The window of a glovebox is a 10 mm polycarbonate pane, 1126 x 852 mm with 10 mm corner radii, over an opening of 1074 x 800 mm in a flat steel wall, and this part seals the gap between them all round. Fixed stops, which begin 4 mm outside the pane's edge, carry a steel frame that laps the pane by 26 mm all round and holds it 4 mm off the wall. The chamber holds dry nitrogen or argon at up to 20 mbar above or below the room, which pushes the pane out with as much as 1.7 kN and bows its middle by a centimetre or so, and the seal must follow the edge as it tilts; 300 are needed a year.

The stops fix the gap at 4 mm, so the seal must be thicker than that and soft enough to close under a light load. I choose closed-cell EPDM foam: gas only seeps slowly through its cells, and it yields under far less force than solid rubber.

It is 6 mm thick when free, so the gap squeezes it by a third. If the pane bows outward, the frame holds its edge, which tilts by about 1 mm across the seal, and the foam still has up to 2 mm of spring to follow it.

The ring is cut from sheet in one piece, because joints at the corners would be places to leak. No die is needed for 300 a year. Its outside matches the pane, 1126 x 852 mm, and stays 4 mm clear of the stops. Its inside is 1078 x 804 mm, 2 mm back from the opening's edge, which leaves room to bulge without showing in the window. That makes a band 24 mm wide.

The part in CadQuery (millimetres):

```python
"""Window gasket."""

import cadquery as cq

WINDOW_W = 1074
WINDOW_H = 800
PANE_LAP = 26
PANE_GASKET = 4
FOAM_FREE = 1.5


def slab(w, h, r, thickness):
    """A rounded rectangle on the XY plane, extruded upwards."""
    return cq.Workplane("XY").rect(w, h).extrude(thickness).edges("|Z").fillet(r)


gasket = slab(WINDOW_W + 2 * PANE_LAP, WINDOW_H + 2 * PANE_LAP, 10, FOAM_FREE * PANE_GASKET)
opening = slab(WINDOW_W + 4, WINDOW_H + 4, 5, FOAM_FREE * PANE_GASKET)

result = gasket.cut(opening)
```
